We need the cross wire that carries the cables in a wire mesh tray fitting and holds up both side walls. Datum: the cable-bearing surface at the tray's middle.

- Clear section for cables: 100 mm wide and 50 mm deep, open at the top.
- Two lengthwise floor wires pass underneath, 25 mm each side of centre.
- Two lengthwise wall wires lie outside each wall, centred at heights 23 and 48 mm; at two corners a neighbouring upright replaces them.
- At the fitting's ends, a splice clamp grips this piece beside the next tray's identical section. It takes 4 to 5 mm wire and needs 18 mm clear between the wall wires.

Worst load: 50 N sideways on one wall at height 48 mm, without lasting set. Mass: 25 g at most. Hands and cables touch the ends. Service: 25 years in damp plant rooms. We use 30,000 a year.

The clamp allows 4 to 5 mm wire, and the 25 g limit settles it. Bent to this section, 205 mm of 4 mm wire weighs 20 g; 5 mm would be over 30 g.

The side push bends the base with 50 N x 50 mm = 2,500 N·mm. Divided by 6.28 mm³, that is 398 MPa, so I ask for C10C drawn to at least 450 MPa. The margin is thin and needs a test. Low carbon also lets the crossing wires be resistance welded on. Hot-dip zinc goes on afterwards and covers the welds.

A CNC wire bender makes both bends in one plane, with an inside radius of 2 mm. The outer fibre stretches by about half, so the steel must be ductile.

The uprights end 50 mm above the base's top. Between the wall wires 21 mm stays free for the clamp, if those are 4 mm too. The tips have a 0.3 mm chamfer.

The part in CadQuery (millimetres):

```python
"""U wire. The cross wire, its base along x. At each end of the tee it takes the splice clamps.
The origin is at the middle of the base, on its centre line, 2 mm below the cable-bearing surface."""

import cadquery as cq

WIRE_D = 4
WIDTH = 100             # inside the U wire
DEPTH = 50              # inside the U wire
BEND_R = 4              # on the wire's centre line
DEBURR = 0.3            # cut ends are broken to spare cable jackets
WIRE_R = WIRE_D / 2
U_SPAN = WIDTH + WIRE_D                 # between the uprights' centres
U_RISE = DEPTH + WIRE_R                 # from the base's centre to the tips

half = U_SPAN / 2
path = (
    cq.Workplane("XZ")
    .moveTo(-half, U_RISE)
    .lineTo(-half, BEND_R)
    .tangentArcPoint((-half + BEND_R, 0), relative=False)
    .lineTo(half - BEND_R, 0)
    .tangentArcPoint((half, BEND_R), relative=False)
    .lineTo(half, U_RISE)
)
wire = (
    cq.Workplane("XY", origin=(-half, 0, U_RISE))
    .circle(WIRE_R)
    .sweep(path)
    .faces(">Z")
    .edges()
    .chamfer(DEBURR)
)

result = wire
```
